Each finger lever of a small gripper ends in a hardened steel pin, 4 mm in diameter. The pin is driven by a hardened steel yoke with a ground groove, 7.06 mm wide. A round pin bearing straight on the groove's flat flank would touch along a line and wear. This part goes between them.

- It slides along the groove by about 2 mm, while the pin turns in it through 70°.
- Force: up to 300 N, in either direction, square to the groove.
- Between the groove's floor and the lever above there are 4.5 mm.
- A second one works in the same groove; their centres come as close as 12 mm.
- Grease only, at assembly and service. Play must stay small.
- 300 a year.

Bronze runs well on hardened steel with little grease, and it wears before the pin or groove does. A loose block is also easier to replace than a pin fixed in its lever or a ground yoke, so phosphor bronze it is, milled and reamed.

The block is 7 mm wide, for 0.06 mm of play in the groove, and its hole is 4.03 mm. It is 3.8 mm thick, which leaves 0.7 mm in the height available. At 6.4 mm long, it stays 5.6 mm from its partner at the closest point.

These sizes spread the load. With the 0.5 mm corner rounds taken off, the flank carries 300 / (5.4 × 3.8) = 15 MPa, and the pin's hole 300 / (4 × 3.8) = 20 MPa. Both are moderate for greased bronze at this slow movement. The rounded corners also keep it from digging into the flanks.

The part in build123d (millimetres):

```python
"""Slide block. It turns on a lever's pin, and bears on the yoke with its whole flank."""

from build123d import *

PIN = 4
SLIDE_BLOCK = (7, 3.8, 6.4)
X = Vector(1, 0, 0)
Y = Vector(0, 1, 0)
UP = (Align.CENTER, Align.CENTER, Align.MIN)
CUT = Mode.SUBTRACT


def point(way, at, u=0, v=0):
    """The point at that coordinate along the axis of way; u and v are the two other coordinates, in order."""
    return Vector(at, u, v) if way.X else Vector(u, at, v) if way.Y else Vector(u, v, at)


def seat(at, way):
    """A place whose z points along way."""
    return Location(Plane(Vector(at), x_dir=Y if abs(way.X) > 0.99 else X - way * way.X, z_dir=way))


def boss(points, way, d, long, mode=Mode.ADD):
    with Locations(*[seat(p, way) for p in points]):
        Cylinder(d / 2, long, align=UP, mode=mode)


def drill(points, way, d, depth):
    """Holes into a face that looks along way."""
    boss(points, -way, d, depth, CUT)


def across(way, at):
    """The sketch plane square to way, with the coordinates that point() uses."""
    return Plane.YZ.offset(at) if way.X else Plane.XZ.offset(-at) if way.Y else Plane.XY.offset(at)


def prism(sketch, way, start, end, mode=Mode.ADD):
    extrude(across(way, start) * sketch, amount=abs(end - start), dir=point(way, 1 if end > start else -1), mode=mode)


def panel(u, v, r=0):
    """A rectangle between two pairs of coordinates, with round corners."""
    with BuildSketch() as s:
        with Locations((sum(u) / 2, sum(v) / 2)):
            Rectangle(abs(u[1] - u[0]), abs(v[1] - v[0]))
        if r:
            fillet(s.vertices(), r)
    return s.sketch


wide, thick, long = SLIDE_BLOCK
with BuildPart() as p:
    prism(panel((-wide / 2, wide / 2), (-long / 2, long / 2), 0.5), Y, 0, thick)
    drill([(0, thick, 0)], Y, PIN + 0.03, thick)

result = p.part
```
